A track's tension screw is threaded through a steel lug that stands on top of a 50 mm square beam, whose edges are rounded to 6 mm. The lug is 50 wide, 34 high and 15 thick along the beam. It needs bracing on both sides, flush with the beam's flanks.

Take the foot of the lug's front face as the origin, x forward. The screw's axis runs at z 22 and pushes the lug backward with up to 4.6 kN. Its hexagon head, 18 across flats, lies between x −58 and −50 and moves 20 forward as the track wears; a spanner must reach it. The track's guide horns pass 50 above the beam.

The carrier works outdoors. We need 800 braces a year.

The push of 4.6 kN at 22 mm makes 101 N m at the lug's foot. Over the lug's own 15 mm that would be a couple of 6.7 kN in its welds. A cheek reaching 47 mm back cuts it to about 2.1 kN.

Each cheek is a flat 3 mm S235 plate, laser cut and tumbled. It covers the lug's full side, 34 high and 15 long, and laps 8 mm down the beam's flank, 2 mm past its rounded edge, so that joint is a plain lap weld. The lug's front and top are flush with the cheek's edges and leave no step for a fillet, so its weld runs up the corner behind the lug. Behind the lug the top edge slopes down to 3 mm above the beam. The screw's head starts 3 mm behind the cheek's end and is open to a spanner; further forward it lies between the cheeks with the track overhead, and a cranked ring spanner goes on from behind. The two plates alone would see 46 MPa at the beam's top.

CAD program (CadQuery, mm):

```python
"""Lug cheek. Laps the beam's side and the lug; the origin is the lug's front foot.

Drawn lying flat: X points forward, Y up, and Z = 0 is the middle of the sheet.
"""

import cadquery as cq

SHEET = 3
THICK = 15
LUG_H = 34
CHEEK_L = 47
CHEEK_LAP = 8

corners = [(0, -CHEEK_LAP), (0, LUG_H), (-THICK, LUG_H), (-CHEEK_L, 3), (-CHEEK_L, -CHEEK_LAP)]
part = (
    cq.Workplane("XY")
    .polyline(corners)
    .close()
    .extrude(SHEET / 2, both=True)
    .edges("|Z")
    .edges("<Y")
    .fillet(2)
    .edges("|Z")
    .edges(cq.selectors.BoxSelector((-CHEEK_L - 1, 0, -SHEET), (-THICK + 1, LUG_H + 1, SHEET)))
    .fillet(3)
)

result = part
```
